A small gearbox drives two brush rollers in a robot vacuum, and its open side needs closing against hair and dust. Datum: the front roller's axis and the case's rim; positions are rearward, then up. The rim follows arcs joined by tangents: radius 12.5 mm round (0, 0) and (32.2, 0), 19.5 mm round (0, 13.3) and (32.2, 13.3), and 15 mm round (−3.9, 33.2). Up to 9 mm above the front roller's axis the rim belongs to a holder, which comes out downward with both rollers and stands 0.2 mm further in. Screw bosses for 2.9 mm screws stand at (−20.8, 16.2) and (49.4, 25.3). Two steel pins, 3 mm thick, at (0, 13.3) and (32.2, 13.3), end 1.35 mm outside the rim and need support there, with up to 20 N sideways on each. The gears on them end 0.4 mm inside the rim and must not wander. A wall stands 6 mm outside the rim. 200,000 a year.

The cover closes the case and is also the second bearing for two gear pins. A flat ABS moulding 2 mm thick does both, except along the holder. It follows the case's outline, with an ear at each screw. Along the holder a slit of 0.2 mm stays open, so that the holder can slide out. The slit stops tufts and coarse grit, but fine dust and single hairs, which are under 0.1 mm thick, can get in, so here the case is not closed as it needs to be. The holder must change: its rim has to stand 1 mm further in and carry a glued felt strip 1.5 mm thick, which the gap of 1.2 mm squeezes by a fifth against the cover. The felt slides out with the holder. Until then, dust and hairs have to be wiped off the gears when the holder is out.

The pins reach 1.35 mm past the rim, so a blind hole in a 2 mm plate would leave only 0.6 mm over them. A boss 6 mm across at each pin therefore stands 0.6 mm proud outside, which leaves 1.2 mm. Inside, the boss stands 0.25 mm proud. That leaves 0.15 mm between it and the gear.

Each pin sits 1.6 mm deep in a hole of 3.02 mm. With 20 N the pressure is 20 / (3 × 1.6) = 4.2 MPa, which ABS bears easily.

With screw heads the cover takes about 4.4 mm of the 6 mm outside the rim. It is gated on its edge, so both faces stay clean.

The part in build123d (millimetres):

```python
"""Gearbox cover. x points out of the case, y rearward and z up; the rim lies at x = 83.2, and the front roller's axis at y = -28, z = 15."""

import math
from build123d import *

DRAFT = 0.6  # degrees
WALL = 2.0
CLEAR = 3.3
BOSS = 6.4
MODULE = 0.7
Z_MOTOR = 12
Z_BIG = 46
Z_ROLLER = 26
PIN_D = 3.0


def apart(a, b):
    return MODULE * (a + b) / 2


def step(point, length, angle):
    return (point[0] + length * math.cos(math.radians(angle)), point[1] + length * math.sin(math.radians(angle)))


def bearing(a, b):
    return math.degrees(math.atan2(b[1] - a[1], b[0] - a[0]))


STAGE = apart(Z_MOTOR, Z_BIG)
ROLLER_D = 30.0
ROLLER_Y = -28.0
ROLLERS = [(ROLLER_Y, ROLLER_D / 2), (ROLLER_Y + apart(Z_BIG, Z_BIG), ROLLER_D / 2)]
LAYSHAFTS = [step(at, apart(Z_MOTOR, Z_ROLLER), 90) for at in ROLLERS]
ROLLER_MOTOR = step(LAYSHAFTS[0], STAGE, 101)
HOUSING_X = (-87.0, 70.0)
GEARBOX_OPEN = HOUSING_X[1] + 13.2
GEARBOX_SCREWS = [step(at, 21, angle) for at, angle in zip(LAYSHAFTS, (172, 35))]
PLANES = {"Z": (Plane.XY, 1), "X": (Plane.YZ, 1), "Y": (Plane.XZ, -1)}


def disc(d, at=(0, 0)):
    return Pos(*at) * Face(Wire.make_circle(d / 2))


def discs(d, places):
    return [disc(d, at) for at in places]


def hull(*circles):
    """The outline drawn round circles (centre, radius) that are listed anticlockwise."""
    ways = [bearing(a, b) - math.degrees(math.acos((r - s) / math.dist(a, b))) for (a, r), (b, s) in zip(circles, circles[1:] + circles[:1])]
    edges = []
    for k, (at, r) in enumerate(circles):
        sweep, (to, s) = (ways[k] - ways[k - 1]) % 360, circles[(k + 1) % len(circles)]
        edges.append(Edge.make_three_point_arc(*[step(at, r, ways[k - 1] + sweep * f) for f in (0, 0.5, 1)]))
        edges.append(Edge.make_line(step(at, r, ways[k]), step(to, s, ways[k])))
    return Face(Wire(edges))


def strip(a, b, width):
    return hull((a, width / 2), (b, width / 2))


def prism(face, start, end, axis="Z", draft=DRAFT, radius=0):
    """The outline, which has its size at start, drawn along the axis to end, narrowing by the draft; a radius rounds its end."""
    plane, sign = PLANES[axis]
    solid = Solid.extrude(face, (0, 0, sign * (end - start)))
    if draft:
        sides = [f for f in solid.faces() if abs(f.normal_at().Z) < 0.5]
        solid = solid.draft(sides, Plane.XY if sign * (end - start) > 0 else -Plane.XY, draft)
    if radius:
        solid = solid.fillet(radius, solid.faces().sort_by(lambda f: abs(f.center().Z))[-1].edges())
    return plane.offset(sign * start).location * solid


def pad(faces, start, end, axis="Z", draft=DRAFT, radius=0, mode=Mode.ADD):
    add([prism(f, start, end, axis, draft, radius) for shape in (faces if isinstance(faces, list) else [faces]) for f in shape.faces()], mode=mode)


def pocket(faces, mouth, floor, axis="Z", draft=DRAFT, radius=0):
    pad(faces, mouth, floor, axis, draft, radius, Mode.SUBTRACT)


def holes(d, places, mouth, floor, axis="Z"):
    pocket(discs(d, places), mouth, floor, axis, 0)


def gearbox_plan(inset):
    return hull(*[(at, r - inset) for at, r in ((ROLLERS[0], 12.5), (ROLLERS[1], 12.5), (LAYSHAFTS[1], 19.5), (ROLLER_MOTOR, 15), (LAYSHAFTS[0], 19.5))])


def gearbox_ears():
    return [*discs(BOSS + 0.3, GEARBOX_SCREWS), *[strip(at, step(at, 1.2, bearing(at, to)), 4) for at, to in zip(GEARBOX_SCREWS, LAYSHAFTS)]]


out = GEARBOX_OPEN + WALL
with BuildPart() as p:
    pad([gearbox_plan(0), *gearbox_ears()], GEARBOX_OPEN, out, "X", 0)
    holes(CLEAR, GEARBOX_SCREWS, out, GEARBOX_OPEN, "X")
    pad(discs(6, LAYSHAFTS), GEARBOX_OPEN - 0.25, out + 0.6, "X", 0)
    holes(PIN_D + 0.02, LAYSHAFTS, GEARBOX_OPEN - 1, GEARBOX_OPEN + 1.4, "X")

result = p.part
```
